- First gear of a micro servo's train, fixed on the motor's 1.0 mm shaft.
- Datum: the motor's front face. The nose ends at 0.7 mm and the shaft at 2.0 mm.
- The mating wheel has 29 teeth, module 0.3, 20 degrees, shift -0.55, and lies 5.55 mm away. It covers 0.85 to 1.45 mm and may float up by 0.2 mm.
- The reduction is 29:8, with 0.02 mm of backlash taken off this part.
- The motor is fitted with the pinion already on, and the pinion passes through a 3.42 mm hole.
- Motor: 25,000 rpm free, 1.6 mN m at stall, reversing often.
- 60,000 a year.

The hole that the pinion passes through limits the diameter. Eight teeth, turned down to 3.21 mm over the tips, pass with 0.1 mm all round; nine would measure 3.51 mm and stick.

So few teeth need a shift of +0.55 to avoid undercut. Their flanks would then cross below full height, so the tips are turned 0.12 mm smaller on the diameter, which leaves a land of about 0.1 mm.

The load is light: 1.6 / 1.2 = 1.3 N at the teeth. Brass C360 carries it and cuts fast. The bore is 0.985 mm, a 0.015 mm press on the shaft, with 0.5 mm of metal left under the tooth roots.

At 1.2 mm long, the pinion starts 0.1 mm above the motor's nose and still covers the wheel's whole face when that floats up.

CAD program (build123d, mm):

```python
"""Motor pinion. Origin: the middle of its lower end, 0.8 mm above the motor's front face."""

from math import acos, cos, pi, radians, sin, tan
from typing import NamedTuple
from build123d import *

class Teeth(NamedTuple):
    count: int
    shift: float
    topped: float = 0.0  # what the blank is turned under the full tip diameter
    thinned: float = 0.0  # the whole backlash of a mesh comes off its pinion

    @property
    def tip_d(self):
        return MODULE * (self.count + 2 + 2 * self.shift) - self.topped

    @property
    def root_d(self):
        return MODULE * (self.count - 2.5 + 2 * self.shift)


MODULE = 0.3
PRESSURE_ANGLE, SHIFT, TOPPING, BACKLASH = 20, 0.55, 0.12, 0.02
MOTOR_TEETH = Teeth(8, SHIFT, TOPPING, BACKLASH)
PIN_PRESS = 0.015
MOTOR_PINION_L = 1.2
MOTOR_SHAFT_D = 1.0


def polar(radius, angle):
    return radius * cos(angle), radius * sin(angle)


def tooth_outline(teeth):
    """Involute teeth, one of them along +X."""
    count, angle = teeth.count, radians(PRESSURE_ANGLE)
    tip, root, base = teeth.tip_d / 2, teeth.root_d / 2, MODULE * count / 2 * cos(angle)
    thickness = MODULE * (pi / 2 + 2 * teeth.shift * tan(angle)) - teeth.thinned
    involute = lambda a: tan(a) - a
    half = lambda r: thickness / (MODULE * count) + involute(angle) - involute(acos(min(base / r, 1)))
    start, pitch = max(base, root), 2 * pi / count
    radii = [start + (tip - start) * (k / 4) ** 1.5 for k in range(5)]
    edges = []
    for k in range(count):
        mid = k * pitch
        for side in (-1, 1):
            edges.append(Edge.make_spline([polar(r, mid + side * half(r)) for r in radii]))
            if root < base:
                edges.append(Edge.make_line(polar(root, mid + side * half(base)), polar(base, mid + side * half(base))))
        edges.append(Edge.make_three_point_arc(*(polar(tip, mid + a) for a in (-half(tip), 0, half(tip)))))
        edges.append(Edge.make_three_point_arc(*(polar(root, mid + a) for a in (half(start), pitch / 2, pitch - half(start)))))
    face = Face(Wire(edges))
    return face if face.normal_at().Z > 0 else -face


outline = tooth_outline(MOTOR_TEETH)
with BuildPart() as part:
    extrude(outline, MOTOR_PINION_L)
    Hole((MOTOR_SHAFT_D - PIN_PRESS) / 2)

result = part.part
```
